Three gears in the cheek of a robot's wrist run in grease behind this piece, which must keep water out to IP67; the robot is built 300 times a year. From the first gear's axis, with x toward the tool, the room's mouth is a slot 54 mm wide from x = −27 to 115 mm, opened to Ø60 round that axis, in a machined face with M4 threads at (−38, 0), (0, ±38), (56, ±33) and (110, ±28) mm. A rubber gasket, 1.6 mm thick when squeezed, lies between, the screw heads inside stop 0.8 mm below the face, and the casting's face ends at x = 121 mm.

The screw heads inside stay below the face, so the cover can be flat. That makes it a laser-cut plate of DC01, painted, with no bending or forming.

Water at 1 m depth presses with 10 kPa, about 75 N over the mouth, which is little. What matters is an even squeeze on the gasket. The screws stand at most 56 mm apart, and 3 mm of steel bridges that distance without bowing much between them.

The outline follows the mouth: 90 mm wide round the first axis, narrowing to 72 mm at the tool end, with large radii. It ends at x = 121 mm, level with the face, and leaves 6 mm of gasket beyond the mouth there.

Seven Ø4.5 holes give the M4 screws 0.5 mm of play. The cover locates nothing, so it needs no closer fit.

The part in CadQuery (millimetres):

```python
"""Gear cover."""

import cadquery as cq

COVER_T = 3
HOLDER_X = (102, 123)
TRAIN_SCREWS = [(-38, 0), (0, 38), (0, -38), (56, 33), (56, -33), (110, 28), (110, -28)]
CLEAR = {3: 3.4, 4: 4.5, 5: 5.5, 6: 6.6, 8: 9, 10: 11, 12: 13.5, 16: 17.5}

TRAIN_OUTLINE = [(-45, 45, 44), (-45, -45, 44), (30, -45, 40), (60, -40, 40), (HOLDER_X[1] - 2, -36, 10), (HOLDER_X[1] - 2, 36, 10), (60, 40, 40), (30, 45, 40)]

points = [(u, v) for u, v, r in TRAIN_OUTLINE]
outline = cq.Sketch().polygon([*points, points[0]])
for u, v, r in TRAIN_OUTLINE:
    outline = outline.vertices(cq.selectors.NearestToPointSelector((u, v, 0))).fillet(r).reset()

result = (
    cq.Workplane("XY")
    .placeSketch(outline)
    .extrude(COVER_T)
    .faces(">Z")
    .workplane(origin=(0, 0, COVER_T))
    .pushPoints(TRAIN_SCREWS)
    .hole(CLEAR[4])
)
```
